A cargo bed's sub-frame is longer than the box that supports it, so its end cross-bearers have nothing under them. This piece links each end bearer to the next one in, whose facing sides are 665 and 470 mm from the machine's middle, and rests on the box's wall line, which stops at 640 mm. The bearers are 30 mm high and their undersides are level with that support; a corner of the load may put 2.5 kN on the end bearer, whose centre is at 685 mm, the machine works outdoors, and four pieces a machine make 1,200 a year.

The piece works as a short cantilever. The end bearer's load acts 45 mm beyond the last support, so 2.5 kN bends it with about 110 N m. A 40 x 30 x 2 mm tube lying flat has a section modulus near 2,400 mm3, and sees about 47 MPa. That suits S235 and leaves plenty for jolts.

At 30 mm high it is flush with the bearers above and below, so it rests on the wall line along its length and doesn't lift the bed. The 40 mm width spreads the weight on the support.

It is sawn square to 195 mm, exactly the space between the bearers, and welded to both. Over the support it runs back 170 mm, which gives the cantilever a long root. A plain length of tube needs no bracket, hole or machining.

The part in OpenSCAD (millimetres):

```openscad
// Stringer, lying flat along X with Z up. The origin is the tube's own middle, 567.5 mm from the machine's middle and 15 mm above the support.

$fn = 96;

LENGTH = 1410;
// railing tube 30 x 30, frame tube 40 x 30
RAIL = 30;
FRAME_W = 40;
TUBE_WALL = 2;
TUBE_R = 3;
BEARER_PITCH = 300;
BEARER_X = [-(LENGTH - FRAME_W) / 2, for (k = [0:3]) (k - 1.5) * BEARER_PITCH, (LENGTH - FRAME_W) / 2];
STRINGER_L = BEARER_X[5] - BEARER_X[4] - FRAME_W;

module rounded_rectangle(w, h, r) {
    offset(r = r)
        square([w - 2 * r, h - 2 * r], center = true);
}

module tube(w, h, wall, r, length) {
    rotate([90, 0, 90])
        linear_extrude(height = length, center = true)
            difference() {
                rounded_rectangle(w, h, r);
                rounded_rectangle(w - 2 * wall, h - 2 * wall, r - wall);
            }
}

tube(FRAME_W, RAIL, TUBE_WALL, TUBE_R, STRINGER_L);
```
